Two corner posts hold up the end of a welded floor-standing cabinet, and a shelf with heavy tanks hangs from them. Measured from the post's lower end, 20 mm square rails meet it at 10 and 710 mm, the shelf's rail at 507 mm, and a gusset runs from 497 down to 282 mm. A 2 mm cap closes the top at 720 mm. End panels are held by M4 studs, 15 mm in from the cabinet's front or rear face, at 45, 355, 465, 555 and 685 mm; their nuts go on inside the cabinet. A full tank and a push at its top together put 140 N m on one post, outward through shelf rail and gusset. Indoor use; 120 a year.

The 140 N m reach the post as a couple, which the rails 700 mm apart answer with 200 N each. That bends the post most at the gusset's foot: 200 N × 272 mm = 54 N m. Square tube of 20 x 20 x 1.5 mm has a section modulus of about 620 mm³, so the stress is 88 MPa, and under 110 MPa at the stud hole just above, against the 235 MPa yield of S235. The tube also matches the rails, so the faces weld up flush.

It is sawn to 718 mm, which leaves room for the cap. The five 4.5 mm holes go through both walls, because the studs pass right through to nuts on the inner side. They sit 5 mm off the tube's middle. As they go right through, the same piece turned half round serves the other corner, and no handed pair is needed.

CAD program (FreeCAD, mm):

```python
"""Right upright."""

import FreeCAD as App
import Part
from FreeCAD import Vector

X = Vector(1, 0, 0)
CLEAR = {3: 3.4, 4: 4.5, 5: 5.5, 6: 6.6, 8: 9, 10: 11, 12: 13.5}
HEIGHT = 720
BASE = 95  # underside above the floor
TUBE = 20
TUBE_WALL = 1.5
CAP_T = 2
STUD_IN, LOWER_STUD_ZS, UPPER_STUD_ZS = 15, (140, 450, 560), (650, 780)  # flush studs


def tube(width, height, length, wall=TUBE_WALL):
    outer = Part.makeBox(width, height, length, Vector(-width / 2, -height / 2, 0))
    corners = [e for e in outer.Edges if e.BoundBox.ZLength > length / 2]
    outer = outer.makeFillet(wall, corners)
    inner = Part.makeBox(
        width - 2 * wall,
        height - 2 * wall,
        length,
        Vector(wall - width / 2, wall - height / 2, 0),
    )
    return outer.cut(inner)


upright = tube(TUBE, TUBE, HEIGHT - CAP_T)
for z in LOWER_STUD_ZS + UPPER_STUD_ZS:
    start = Vector(-TUBE / 2, STUD_IN - TUBE / 2, z - BASE)
    upright = upright.cut(Part.makeCylinder(CLEAR[4] / 2, TUBE, start, X))

result = upright
Part.show(result)
```
